Under a powered rollator lies a welded aluminium subframe. At the front, a short nose bar connects it to the main frame, and this piece carries the nose bar.

Both neighbours are 40 mm square tubes lying across the rollator at one height. From the front face of the rear one to the rear face of the nose bar is 89 mm, and you join them on the centreline. The castor wheels swing past on either side, so stay within 50 mm of that line. Weight and the motors' peak torque load the nose bar with about 60 N, up or down, 109 mm from the rear joint. Splash water. Five a year.

At the rear joint the load makes only 60 N × 109 mm = 6.5 Nm, so clean welding matters more than strength.

A 40 × 40 × 2 mm square tube in 6063-T6 has the height of both neighbours. Its top and bottom lie flush with theirs, and each end can be welded all round. The side walls meet a flat face, but the top and bottom walls meet the neighbours' rounded edges, of 2.5 mm radius, so the weld must fill the groove there. Grind the bead flush on top of the nose bar, where a strut to the main frame is bolted down. With a section modulus near 3,570 mm³ the stress is below 2 MPa, small even for aluminium softened by the weld. It keeps 30 mm inside the castors' limit on each side.

Two square saw cuts make it 89 mm long. Welding closes both ends, so a 3 mm hole in the middle of the underside lets hot air out, and water later.

The part in build123d (millimetres):

```python
"""Spine."""

from build123d import *

VENT = 3  # lets the air out of welded tubes
RAIL = 40
RAIL_WALL = 2
RAIL_FRONT = -416
NOSE_BAR_X = -525
Z = Vector(0, 0, 1)


def facing(origin, z_dir, x_dir=None):
    """The place whose z axis points along z_dir."""
    return Location(Plane(origin=Vector(origin), x_dir=x_dir, z_dir=Vector(z_dir)))


def boss(start, way, diameter, length, mode=Mode.ADD):
    with Locations(facing(start, way)):
        Cylinder(diameter / 2, length, align=(Align.CENTER, Align.CENTER, Align.MIN), mode=mode)


def bore(start, way, diameter, depth):
    boss(start, way, diameter, depth, Mode.SUBTRACT)


def drill(holes):
    """Holes are (start, way, diameter, depth), with "tap" or "ream" after them if they are finished so."""
    for start, way, diameter, depth, *_ in holes:
        bore(start, way, diameter, depth)


def square_tube(size, wall, length, holes=()):
    """Lies along x about its middle."""
    with BuildPart() as piece:
        with BuildSketch(Plane.YZ):
            RectangleRounded(size, size, wall + 0.5)
            RectangleRounded(size - 2 * wall, size - 2 * wall, 0.5, mode=Mode.SUBTRACT)
        extrude(amount=length / 2, both=True)
        drill(holes)
    return piece.part


SPINE_FRONT = NOSE_BAR_X + RAIL / 2
BAR_VENT = [((0, 0, -RAIL / 2), Z, VENT, 5)]
SPINE = (RAIL, RAIL_WALL, RAIL_FRONT - SPINE_FRONT, BAR_VENT)

result = square_tube(*SPINE)
```
